A network card slides forward into two connectors at the edge of a server's main board, and this guide must line the card up before the contacts meet. From the centre of the guide's footprint on the board, the board's edge lies 9 mm toward the card and the connectors' faces 23 mm; the connectors' centres lie 15.5 and 32.5 mm to one side, the nearer one's flank at 8 mm. The card has a hole for a 3.2 mm pin, 6 mm above the board, may arrive 1 mm off line and may push sideways with 10 N; one guide goes into each server, 50,000 a year.

Contacts that meet 1 mm off line get bent, so the pin has to enter the card first. It ends 35 mm from the footprint's centre, 12 mm ahead of the connectors' faces, and 8 mm of that lead is at the full 3.2 mm diameter. The last 4 mm taper by 15 degrees a side to a tip of about 1 mm, which catches a hole that is 1 mm off.

The pin grows from a block of 14 x 8 x 10 mm, soldered to the board. The block stays 2 mm inside the board's edge and 4 mm from the nearer connector.

A sideways push of 10 N at the tip acts 28 mm from the block: 280 N·mm on a 3.2 mm round is 87 MPa. Nickel-plated zinc stands that, and a right-angle pin module in this metal can be bought.

The part in CadQuery (millimetres):

```python
"""Card pin."""

import cadquery as cq

pin = (
    cq.Workplane("XY")
    .box(14, 8, 10, centered=(True, True, False))
    .edges("|Z")
    .fillet(1)
)

shank = cq.Workplane("YZ", origin=(7, 0, 6)).circle(3.2 / 2).extrude(24)
tip = cq.Workplane("YZ", origin=(31, 0, 6)).circle(3.2 / 2).extrude(4, taper=15)

result = pin.union(shank).union(tip)
```
